This part is the top of a wheeled laboratory stand and carries a furnace with its tube and valves, an estimated 63 kg, on four feet of 66 mm diameter that press with up to 200 N each. It joins four angle legs whose outer faces form a rectangle of 600 x 560 mm and whose ends lie 3 mm below the finished surface; measured from the rectangle's middle, each leg has a 6.6 mm hole in both outer faces, at ±276 mm on the long sides and ±256 mm on the short ones, 20 mm below the surface. The feet stand at ±258 mm lengthwise, 155 mm to the front and 135 mm to the rear, over two separate hat ribs that run lengthwise 145 mm either side of the middle; 40 tops are made a year.

The top has to hold four legs together and pass the furnace's weight into them. I fold it as a lid to slip over the legs: 601 x 561 mm inside, 604 x 564 mm outside, with rims 40 mm deep. It covers the legs' cut ends, and its eight 6.6 mm holes lie at the rims' mid-height.

The lid has 1 mm of play on the legs both ways. Without it, paint of some 0.08 mm on each of the four faces that meet across it would make it 0.3 mm too tight, before any folding error, and it wouldn't slip on. With it, some 0.7 mm is left for folding error, and the screws draw rims and legs together.

The sheet's underside stays 1.5 mm above the legs, so a leg cut slightly long can't lift one corner. The screws carry the load instead.

An end rim works as a beam between two legs. A foot's 200 N x 121 mm = 24 N m, and a 40 x 1.5 mm section has 400 mm³, so the stress is about 60 MPa. Even soft DC01 stands that.

At 40 a year, laser cutting and a press brake need no special tool. The ribs under the feet let the sheet be only 1.5 mm thick.

The model, in OpenSCAD:

```openscad
// Stand top.

$fn = 96;

SHEET = 1.5;
CLEAR_6 = 6.6;  // clearance hole for M6
STAND_L = 600;
STAND_W = 560;
STAND_TOP_RIM = 40;
LEG_SCREW = 24;
LID_PLAY = 1;  // on the legs, both ways, for paint and folding error

function pm(size, middle = 0) = [middle - size, middle + size];

function arc(centre, r, from, to, steps = $fn / 4) =
    [for (i = [0:steps])
        let (a = from + (to - from) * i / steps)
        centre + r * [cos(a), sin(a)]];

// Section of a rim folded up from the floor, with an inside radius of one thickness.
module folded(reach, height, t) {
    bend = [reach - 2 * t, 2 * t];
    polygon(concat(
        [[reach - 3 * t, 0]],
        arc(bend, 2 * t, -90, 0),
        [[reach, height], [reach - t, height]],
        arc(bend, t, 0, -90),
        [[reach - 3 * t, t]]
    ));
}

// A floor with rims folded up, relieved and closed at the corners.
module pan(length, width, height, t) {
    translate([-length / 2 + 2 * t, -width / 2 + 2 * t, 0])
        cube([length - 4 * t, width - 4 * t, t]);

    for (side = [0:3]) {
        half = side % 2 == 1 ? width / 2 : length / 2;
        reach = side % 2 == 1 ? length / 2 : width / 2;
        rotate([90, 0, 90 * side - 90]) {
            linear_extrude(height = 2 * (half - 2 * t), center = true)
                folded(reach, height, t);
            linear_extrude(height = 2 * (half - t - 0.15), center = true)
                translate([reach - t, 2 * t])
                    square([t, height - 2 * t]);
        }
    }
}

module leg_holes(d, z) {
    for (x = pm(STAND_L / 2 - LEG_SCREW))
        translate([x, 0, z])
            rotate([90, 0, 0])
                cylinder(d = d, h = 2 * STAND_W, center = true);
    for (y = pm(STAND_W / 2 - LEG_SCREW))
        translate([0, y, z])
            rotate([0, 90, 0])
                cylinder(d = d, h = 2 * STAND_L, center = true);
}

difference() {
    rotate([180, 0, 0])
        pan(STAND_L + LID_PLAY + 2 * SHEET, STAND_W + LID_PLAY + 2 * SHEET, STAND_TOP_RIM, SHEET);
    leg_holes(CLEAR_6, -STAND_TOP_RIM / 2);
}
```
